Long plastic pipes that carry electrodes are fitted to a seabed instrument on deck, minutes before launch, and taken off after recovery. This part holds one pipe to the frame.

- Pipe: 48 mm outside, 5.4 m long, 4 kg, held by at least two of these parts.
- Frame: a flat face 40 mm wide and 3 mm thick. Two M6 screws come through it from behind, 18 mm apart along the pipe's axis, and reach 17 mm beyond the face.
- Load: 40 N in any direction, from half the pipe's weight at twice gravity.
- The crew must be able to free the pipe with two spanners, without taking the part off the frame.
- Sea water for a year, near electrodes and a magnetic sensor, so neither metal nor magnetic.
- 72 a year.

A part that frees the pipe but stays on the frame, with no loose half, can be a split ring: a 48 mm bore with a 7 mm slit, drawn shut by an M6 bolt through two lugs. Acetal flexes enough for that, holds threads and is stable in sea water. At 72 a year it is milled from 32 mm plate, with the whole outline cut in one setting.

The ring is 64 mm outside, which leaves an 8 mm wall to bend as it closes. The bolt sits 39 mm from the pipe's axis, just outside the ring.

The screws set the height. They need threads 19 mm deep, and with the drill's run-out each hole ends 23.5 mm up. With the pipe's axis at 52 mm, the bore starts at 28 mm and 4.5 mm of material remains between.

The foot is 40 mm wide, like the face it stands on. Fillets of 6 mm ease the corners where ring, foot and lugs meet.

CAD program (build123d, mm):

```python
"""Arm clamp. A slit ring on a foot; a bolt through its two lugs draws it shut on the pipe."""

from build123d import *

ARM_D, CLAMP_D, CLAMP_T, CLAMP_RISE = 48, 64, 32, 52
CLAMP_FOOT, CLAMP_LUGS, CLAMP_SLIT, CLAMP_H, CLAMP_FILLET = 40, 26, 7, 100, 6
CLAMP_BOLT_Y, CLAMP_SCREW_PITCH, CLAMP_TAP = 91, 18, 19
PITCH = {3: 0.5, 4: 0.7, 5: 0.8, 6: 1, 8: 1.25, 10: 1.5}
TAP_DRILL = {3: 2.5, 4: 3.3, 5: 4.2, 6: 5, 8: 6.8}
CLEAR = {4: 4.5, 5: 5.5, 6: 6.6, 8: 9, 10: 11}
RUN_OUT = 3  # pitches of plain hole under a blind thread
POINT = 0.3  # height of a drill's point, in diameters
RIGHT = (1, 0, 0)
FRONT = (0, -1, 0)


def facing(point, way, x=None):
    """The place at a point whose z axis looks that way."""
    return Location(Plane(origin=point, x_dir=x, z_dir=way))


def turned(*profile, mode=Mode.ADD):
    """Revolves a profile of (radius, z) corners about Z."""
    with BuildSketch(Plane.XZ) as section:
        Polygon(*profile, align=None)
    return revolve(section.sketch, axis=Axis.Z, mode=mode)


def blind_thread(size, depth):
    """What drill and tap take out, from z = 0 downward."""
    core, floor = TAP_DRILL[size] / 2, depth + RUN_OUT * PITCH[size]
    with BuildPart() as hole:
        turned((0, 0), (0, -floor - 2 * POINT * core), (core, -floor), (core, -depth), (size / 2, -depth), (size / 2, 0))
    return hole.part


def tap(places, size, depth):
    thread = blind_thread(size, depth)
    with Locations(*places):
        add(thread, mode=Mode.SUBTRACT)


CLAMP_STEPS = (-CLAMP_SCREW_PITCH / 2, CLAMP_SCREW_PITCH / 2)
CLAMP_SCREW_SEATS = [facing((0, 0, CLAMP_T / 2 + step), FRONT) for step in CLAMP_STEPS]


def arm_clamp_outline():
    with BuildSketch() as outline:
        Rectangle(CLAMP_FOOT, CLAMP_RISE, align=(Align.CENTER, Align.MIN))
        Rectangle(CLAMP_LUGS, CLAMP_H, align=(Align.CENTER, Align.MIN))
        with Locations((0, CLAMP_RISE)):
            Circle(CLAMP_D / 2)
        fillet(outline.vertices().filter_by_position(Axis.Y, 1, CLAMP_H - 1).filter_by_position(Axis.X, -CLAMP_FOOT / 2, CLAMP_FOOT / 2), CLAMP_FILLET)
        fillet(outline.vertices().group_by(Axis.Y)[-1], 2)
    return outline.sketch


outline = arm_clamp_outline()
with BuildPart() as clamp:
    extrude(outline, amount=CLAMP_T)
    with Locations((0, CLAMP_RISE)):
        Hole(ARM_D / 2)
        Box(CLAMP_SLIT, CLAMP_H, CLAMP_T, align=(Align.CENTER, Align.MIN, Align.MIN), mode=Mode.SUBTRACT)
    with Locations(facing((0, CLAMP_BOLT_Y, CLAMP_T / 2), RIGHT)):
        Hole(CLEAR[6] / 2, CLAMP_LUGS)
    tap(CLAMP_SCREW_SEATS, 6, CLAMP_TAP)

result = clamp.part
```
